- Turning hub that joins a dished plough disc to its fixed axle.
- Datum: the arm's face at the axle's root; distances run towards the disc.
- Seal: 75 mm outside, from 17 to 31 mm. A 74 mm guard on the axle reaches to 16 mm and must stand inside the hub.
- Bearing cups: 72 mm outside, ending at 51.25 mm; and 62 mm outside, starting at 78 mm.
- The disc's back is a sphere of 636.35 mm radius, 125.7 mm out on the axis, curving away from the arm. Four M10 square-neck bolts on a 196 mm circle hold it; their necks stick out up to 2 mm behind the disc.
- A bought cap for a 62 mm bore stands 20.5 mm high under the disc and must be removable.
- M10 × 1 grease nipple between the bearings.
- Soil thrust: 2.8 kN, 225 mm off the axis.
- 600 a year, in wet soil.

The disc needs a wide seat, but the outer bearing must sit close behind it. A bell shape gives both: the nose stands inside a flange 236 mm across. That is a sand casting in ductile iron with a core, then turned and drilled.

The flange face is hollowed to the disc's back, so the four bolts clamp it without bending the disc. Countersinks in the flange make room for the square necks. The thrust gives 630 N m, about 3.2 kN on one bolt at worst.

Each cup seats against a shoulder, with a 55 mm bore between them as the grease room. A 63 mm recess clears the large bearing's cage. The seal bore opens at 11 mm, so the axle's guard stands 5 mm inside it.

The nose ends at 104 mm, which leaves the cap about 1 mm under the disc, so the disc keeps it in. The bell's floor is 6 mm lower, room for a screwdriver under the cap's rim.

The model, in CadQuery:

```python
"""Hub."""

from math import asin, degrees, hypot, radians, sqrt, tan
import cadquery as cq

THIN = 6.35
HOLE_M10 = 11
SEAL = (48, 75, 14)
SEAL_Z = 17
BIG_BEARING, BIG_Z = (35, 72, 18.25, 17, 15), 33  # 30207: bore, outside, width, cone width, cup width
SMALL_BEARING, SMALL_Z = (30, 62, 17.25, 16, 14), 78  # 30206
CAGE_D, CAGE_ROOM = 63, 4  # recess for the large bearing's cage
SEAT_GRIP = 0.05
HUB_D, HUB_Z, HUB_BORE, HUB_DRAFT = 86, 11, 55, 2
BARREL_D, BARREL_Z, NOSE_D, NOSE_Z = 93, 40, 69, 104
BELL_D, BELL_MOUTH, BELL_Z, BELL_WALL, BELL_FILLET = 136, 152, 98, 12, 6
FLANGE_D, FLANGE_T, FLANGE_SEAT_D, FLANGE_STEP = 236, 12, 172, 12
NIPPLE_Z, NIPPLE_THREAD = 63, (10, 1)
DISH_RADIUS = 630
DISC_Z = 132
BOLT_CIRCLE, DISC_BOLTS, DISC_PHASE, COUNTERSINK = 196, 4, -20, 19.8
BOLT_LEAN = degrees(asin(BOLT_CIRCLE / 2 / DISH_RADIUS))


def dish(r, behind=0):
    """The point (r, z) on the disc's hollow face, or on a face so far behind it."""
    return r, DISC_Z + DISH_RADIUS - sqrt((DISH_RADIUS + behind) ** 2 - r ** 2)


DISC_SCREWS = [cq.Location((0, 0, 0), (0, 0, 1), DISC_PHASE + k * 360 / DISC_BOLTS)
               * cq.Location((BOLT_CIRCLE / 2, 0, dish(BOLT_CIRCLE / 2)[1]))
               * cq.Location((0, 0, 0), (0, 1, 0), -BOLT_LEAN)
               for k in range(DISC_BOLTS)]  # square to the dish


def flange_back(r):
    """The point (r, z) on the cone that the disc's nuts bear on."""
    x, y, z = (DISC_SCREWS[0] * cq.Location((0, 0, -THIN - FLANGE_T))).toTuple()[0]
    return r, z + (r - hypot(x, y)) * tan(radians(BOLT_LEAN))


def hub_bell():
    """Corners (r, z, radius) of the hub's faces that stay as cast: outside, and inside the bell."""
    draft, back, seat = tan(radians(HUB_DRAFT)), BELL_Z - BELL_WALL, flange_back(FLANGE_SEAT_D / 2)
    outside = [(BARREL_D / 2, BARREL_Z), (BARREL_D / 2 + (back - BARREL_Z) * draft, back, 2 * BELL_FILLET),
               (BELL_D / 2 + BELL_WALL, back, 2 * BELL_FILLET), (seat[0], seat[1] - FLANGE_STEP)]
    inside = [dish(BELL_MOUTH / 2, THIN), (BELL_D / 2, BELL_Z, BELL_FILLET),
              (NOSE_D / 2 + 1, BELL_Z, 3), (NOSE_D / 2, NOSE_Z)]
    return outside, inside


def hub_bore():
    """Points (r, z) through the hub, from the disc's side to the arm's."""
    big, small = ((bearing[1] - SEAT_GRIP) / 2 for bearing in (BIG_BEARING, SMALL_BEARING))
    shoulder, seal, seal_end = BIG_Z + BIG_BEARING[2], SEAL[1] / 2, SEAL_Z + SEAL[2]
    return [(small + 1, NOSE_Z), (small, NOSE_Z - 1), (small, SMALL_Z), (HUB_BORE / 2, SMALL_Z),
            (HUB_BORE / 2, shoulder + CAGE_ROOM), (CAGE_D / 2, shoulder + CAGE_ROOM), (CAGE_D / 2, shoulder),
            (big, shoulder), (big, seal_end + 1), (big + 0.3, seal_end), (seal, seal_end), (seal, HUB_Z + 1.5), (seal + 0.5, HUB_Z)]


outside, inside = hub_bell()
rim = FLANGE_D / 2
corners = [*inside, *hub_bore(), (HUB_D / 2 - 1, HUB_Z), (HUB_D / 2, HUB_Z + 1), (HUB_D / 2, BARREL_Z), *outside,
           flange_back(FLANGE_SEAT_D / 2), flange_back(rim), dish(rim, THIN)]
profile = (
    cq.Workplane("XZ")
    .polyline([corner[:2] for corner in corners])
    .threePointArc(dish((rim + BELL_MOUTH / 2) / 2, THIN), inside[0])  # the flange's face is hollowed to the disc's back
    .close()
    .val()
)
for r, z, *radius in corners:  # rounded where a radius follows
    if radius:
        vertex = cq.Workplane(obj=profile).vertices(cq.NearestToPointSelector((r, 0, z))).val()
        profile = profile.fillet2D(radius[0], [vertex])

hub = cq.Workplane("XZ").add(profile).toPending().revolve(360, (0, 0, 0), (0, 1, 0))

# countersunk for the bolts' square necks
screw_hole = (
    cq.Workplane("XZ")
    .polyline([(0, -FLANGE_T - 1), (HOLE_M10 / 2, -FLANGE_T - 1), (HOLE_M10 / 2, (HOLE_M10 - COUNTERSINK) / 2),
               (COUNTERSINK / 2, 0), (COUNTERSINK / 2, FLANGE_T + 1), (0, FLANGE_T + 1)])
    .close()
    .revolve(360, (0, 0, 0), (0, 1, 0))
    .val()
)
for screw in DISC_SCREWS:
    hub = hub.cut(cq.Workplane(obj=screw_hole.moved(screw * cq.Location((0, 0, -THIN)))))

nipple_hole = (
    cq.Workplane("YZ", origin=(BARREL_D / 2, 0, NIPPLE_Z))
    .circle(NIPPLE_THREAD[0] / 2)
    .extrude(HUB_D / 4, both=True)
)
result = hub.cut(nipple_hole)
```
